When pressure loads a vacuum gate from above or below, three keepers along its front edge must hold it. Metal rubbing on metal would shed particles.

Take the midpoint between the two fixing screws, on the seat, as origin; z up.
- Seat: flat from x −7 to 7 and 41 mm long, open in front, with blind M4 threads at y ±10 for vented screws. The wafer's path begins at x −8.
- Gate tab: aluminium, z 2 to 5, about 26 mm long near its tip. It arrives along x from the −x side and stops with its tip at x −6.
- The tab may stray 0.25 mm up or down as it arrives. It must be held before it has moved 1 mm.

Load: up to 1,000 N, either way. High vacuum, 120 °C, traces of oxygen plasma; no pockets that trap gas. We need 900 a year.

The tab has to enter freely and then be caught, so the keeper is a block with a slot along its front. The slot runs from z 1.6 to 5.4, which gives 0.4 mm above and below the tab: more than the 0.25 mm it strays, well under the 1 mm allowed. A shallow vee widens the mouth by 0.5 mm each way to lead the tab in.

The front stands at x −8, so the tab goes 2 mm into a slot 3 mm deep. Past the vee about 1.5 x 26 mm bears, and 1,000 N gives 26 MPa. PEEK carries that, stands the bake, and keeps metal off metal.

The lip above the slot is 4.1 mm thick; the thin one below rests on the seat, all but its front 1 mm. Milled from plate, the block is 14.5 x 40 x 9.5 mm, with plain 4.5 mm through holes for the screws.

CAD program (CadQuery, mm):

```python
"""Keeper."""

import cadquery as cq

SIDES = (1, -1)

EDGE = 0.5
GATE_TOP = 37
KEEPER_X = (-8, 6.5)
KEEPER_L = 40
KEEPER_Z = 32
KEEPER_T = 9.5
TAB_Z = 34
TAB_PLAY = 0.4
SLOT_DEEP, SLOT_Z = 3, (TAB_Z - TAB_PLAY - KEEPER_Z, GATE_TOP + TAB_PLAY - KEEPER_Z)
KEEPER_HOLES = [(0, s * 10) for s in SIDES]

slot = cq.Workplane("XY", origin=(KEEPER_X[0], 0, SLOT_Z[0])).box(
    SLOT_DEEP, KEEPER_L, SLOT_Z[1] - SLOT_Z[0], centered=(False, True, False)
)

# a vee leads the tab in
vee = (
    cq.Workplane("XZ", origin=(KEEPER_X[0], 0, sum(SLOT_Z) / 2))
    .polygon(4, SLOT_Z[1] - SLOT_Z[0] + 2 * EDGE)
    .extrude(KEEPER_L / 2, both=True)
)

keeper = (
    cq.Workplane("XY", origin=(KEEPER_X[0], 0, 0))
    .box(KEEPER_X[1] - KEEPER_X[0], KEEPER_L, KEEPER_T, centered=(False, True, False))
    .edges("|Z")
    .fillet(2)
    .cut(slot)
    .cut(vee)
    .faces(">Z")
    .workplane(origin=(0, 0, 0))
    .pushPoints(KEEPER_HOLES)
    .hole(4.5)
)

result = keeper
```
